In the gearbox of a floor robot this upright shaft takes motion from a gear and passes it to a belt pulley, which turns a sweeping brush. Heights are measured from the floor of its lower bearing, a blind plastic bore of 3.5 mm that ends at 6 mm. The upper bearing is a 2.6 mm bore from 16 to 18 mm. The gear has a 2.47 mm bore, 9.5 mm long, and its underside must stay at 6.2 mm. The pulley has a blind bore of 1.97 mm; its mouth must stay at 18.2 mm and its bottom lies at 24.5 mm. Both are pressed on from above. The shaft turns at 126 rpm in grease, carries 2.8 mNm, and feels up to 2 N of belt pull at 21.6 mm. One goes into each of 200,000 robots a year.

Everything goes on from above, so the shaft gets thinner upward. The gear passes freely over the thin end and stops on a shoulder, and the pulley stops on the shaft's end; no gauge is needed.

- **Foot:** 3.4 mm across and 6.2 mm long. It runs with 0.1 mm of play, stands on the bearing's floor, and its shoulder stops the gear.
- **Middle:** 2.5 mm, with 0.03 mm of press in the gear. The same diameter runs in the upper bearing, up to 17.7 mm.
- **Top:** a short taper leads to 2 mm, which the pulley grips. The shaft ends at 24.5 mm, where the pulley's bore bottoms.

Belt pull bends the thin end by 2 × 3.4 = 6.8 Nmm, about 9 MPa, so soft C10C is ample. At this volume it is cold headed from wire, with the upper end extruded in two steps; turning would waste time and steel. Knurls rolled under gear and pulley carry the torque.

The part in FreeCAD (millimetres):

```python
"""Reverse shaft. Its origin lies 25 mm below the floor of the lower bearing."""

import FreeCAD as App
import Part
from FreeCAD import Vector

wall = 2
lead_in, play = 0.3, 0.2
shaft_d = 2
axle_d = 2.5
shoulder_d = 3.4
box_top_z = 41
box_lid_z = box_top_z + wall
gear_z = 31
output_z = gear_z + play
shaft_top_z = 49.5
reverse_foot_z = 25


def turned(points):
    """Revolves a section of (r, z) points about z."""
    section = [Vector(r, 0, z) for r, z in points]
    face = Part.Face(Part.makePolygon(section + section[:1]))
    return face.revolve(Vector(0, 0, 0), Vector(0, 0, 1), 360)


def pin_section(d, length, point=lead_in):
    return [(0, 0), (d / 2 - point, 0), (d / 2, point), (d / 2, length - point), (d / 2 - point, length), (0, length)]


def step(d, z, next_d):
    return [(d / 2, z), (next_d / 2, z)]


shaft_head = [*step(shoulder_d, output_z, axle_d), (axle_d / 2, box_lid_z - 0.3), (shaft_d / 2, box_lid_z + play), *pin_section(shaft_d, shaft_top_z)[3:]]
reverse_shaft_section = [*[(r, reverse_foot_z + z) for r, z in pin_section(shoulder_d, 0)[:3]], *shaft_head]

result = turned(reverse_shaft_section)
Part.show(result)
```
